A palm-sized quadcopter lifts itself on four small guarded rotors. This propeller serves the two that turn clockwise, seen from above. Heights are in mm from the motor's top face, on the shaft's axis.

- Shaft: 0.8 across, standing 4.6 out of the motor. Its bearings are oiled.
- Guard: bore radius 16.2 at −1.3, 16.4 at +1.5 and 16.95 at +5, where it ends. Below −1.3 a lip narrows it to 15.7. The blades stay within its height.
- Lift: about 0.18 N at 40,000 rpm; it must carry 0.22 N.
- Speed: up to 53,200 rpm without load.
- Torque: 1.0 mN m lasting, 2.5 mN m at peak.
- Changing: pushed on and pulled off by hand. It must let go well before the motor leaves its seat, at about 30 N.
- Use: indoors, with frequent blade strikes.
- Quantity: 40,000 a year.

Blade strikes and an oily press fit point to nylon, which is tough and fills thin blades well. It is injection moulded in a two-part mould.

The diameter is 31 mm, which leaves 0.9 mm to the guard at blade height. Four blades put more area into that small disc. Seen from above, their chord peaks at about 6.3 mm, and their pitch falls from about 25° near the hub to 18° at the tip. Measured along the shaft, thickness runs from 0.8 mm near the hub to 0.65 mm at the tip, with 0.3 mm edges; square to the blade it is about 0.73 and 0.62 mm. Thinner blades would be more efficient, so lift needs testing. At 53,200 rpm the pull at the root is about ½ × 1130 × 5570² × (0.0155² − 0.0033²) = 4 MPa, which nylon carries easily.

The bore is 0.81 mm, an easy fit. Only three flats, set round a 0.76 mm circle over the last 1.6 mm, grip the shaft. I expect about 15 N, half of what holds the motor. A cored ring under the spinner keeps the hub's side walls to 0.8 to 1.0 mm. The crown above the ring is still about 2 mm thick and may sink or hold voids, so the first mouldings need a look there and a check of balance.

CAD program (CadQuery, mm):

```python
"""Propeller CW. Heights here are from the hub's underside, which sits 0.5 above the motor's top face."""

import cadquery as cq
from math import radians, tan

LEAD_IN = 0.3
PROP_D = 31
BLADES = 4
HUB_D, HUB_H, HUB_TOP, HUB_TIP_D, HUB_WALL = 6.6, 3, 5.6, 1.6, 0.9
PROP_BORE, PROP_BORE_DEPTH, PROP_BOSS_D, HUB_ROOM = 0.81, 4.1, 2.4, 3.2
PROP_FLATS, PROP_FLATS_L = 0.76, 1.6  # only these grip: about 15 N, half of what holds the motor, and 6 mN m
BLADE_TRAIL, BLADE_CAMBER, BLADE_EDGE = 2.4, 0.05, 0.3
AEROFOIL = [(0, 0), (0.2, 0.75), (0.6, 1), (0.85, 0.8), (1, 0)]  # share of the chord from the trailing edge, share of the swell between the edges
BLADE = [(1.5, 1.1, 0.4, 2.2, 0.85), (4, 2.5, 0.4, 2.7, 0.8), (7, 3.8, 0.4, 3.1, 0.75), (11, 3.4, 0.4, 2.7, 0.7), (15.6, 2.1, 0.5, 2, 0.65)]


def slope(degrees):
    return tan(radians(degrees))


def blade_line(row, spin, side):
    """y and z across a blade from its trailing edge: side 1 is its back, -1 its face, 0 the camber line."""
    _, lead, low, high, thickness = row
    chord = lead + BLADE_TRAIL
    return [(spin * (along * chord - BLADE_TRAIL), low + along * (high - low) + 4 * along * (1 - along) * BLADE_CAMBER * chord + side * (BLADE_EDGE + share * (thickness - BLADE_EDGE)) / 2) for along, share in AEROFOIL]


def propeller(spin):
    sections = []
    for row in BLADE:
        back, face = blade_line(row, spin, 1), blade_line(row, spin, -1)
        section = (
            cq.Workplane("YZ", origin=(row[0], 0, 0))
            .spline(back)
            .threePointArc((spin * (row[1] + BLADE_EDGE / 3), row[3]), face[-1])
            .spline(face[::-1])
            .close()
        )
        sections.append(section.val())
    disc = cq.Workplane("XY").circle(PROP_D / 2).extrude(2 * HUB_TOP, both=True).rotate((0, 0, 0), (0, 0, 1), 180)
    blade = cq.Workplane(obj=cq.Solid.makeLoft(sections)).intersect(disc)

    # spinner
    dome = cq.Edge.makeTangentArc(cq.Vector(HUB_D / 2, HUB_H), cq.Vector(-0.1, 1), cq.Vector(HUB_TIP_D / 2, HUB_TOP))
    part = (
        cq.Workplane("XZ")
        .moveTo(HUB_TIP_D / 2, HUB_TOP)
        .lineTo(0, HUB_TOP)
        .lineTo(0, 0)
        .lineTo(HUB_D / 2, 0)
        .lineTo(HUB_D / 2, HUB_H)
        .threePointArc(dome.positionAt(0.5).toTuple()[:2], (HUB_TIP_D / 2, HUB_TOP))
        .close()
        .revolve(360, (0, 0, 0), (0, 1, 0))
        .rotate((0, 0, 0), (0, 0, 1), 45)
    )
    for i in range(BLADES):
        part = part.union(blade.rotate((0, 0, 0), (0, 0, 1), i * 360 / BLADES))
    return part.cut(propeller_hollows())


def propeller_hollows():
    """The cored ring under the spinner, and the bore for the 0.8 shaft, with three short flats at its end that the shaft crushes"""
    room, boss, bore, taper = HUB_D / 2 - HUB_WALL, PROP_BOSS_D / 2, PROP_BORE / 2, HUB_ROOM * slope(2)
    ring = (
        cq.Workplane("XZ")
        .polyline([(boss, 0), (room, 0), (room - taper, HUB_ROOM), (boss + taper, HUB_ROOM)])
        .close()
        .revolve(360, (0, 0, 0), (0, 1, 0))
        .faces(">Z")
        .edges()
        .fillet(HUB_WALL / 3)
    )
    lead_in = (
        cq.Workplane("XZ")
        .polyline([(0, 0), (bore + LEAD_IN, 0), (0, bore + LEAD_IN)])
        .close()
        .revolve(360, (0, 0, 0), (0, 1, 0))
    )
    shaft = cq.Workplane("XY").circle(bore).extrude(PROP_BORE_DEPTH - PROP_FLATS_L)
    flats = (
        cq.Workplane("XY")
        .circle(bore)
        .extrude(PROP_BORE_DEPTH)
        .intersect(cq.Workplane("XY").polygon(3, 2 * PROP_FLATS).extrude(PROP_BORE_DEPTH))
    )
    return ring.union(lead_in).union(shaft).union(flats)


result = propeller(-1)
```
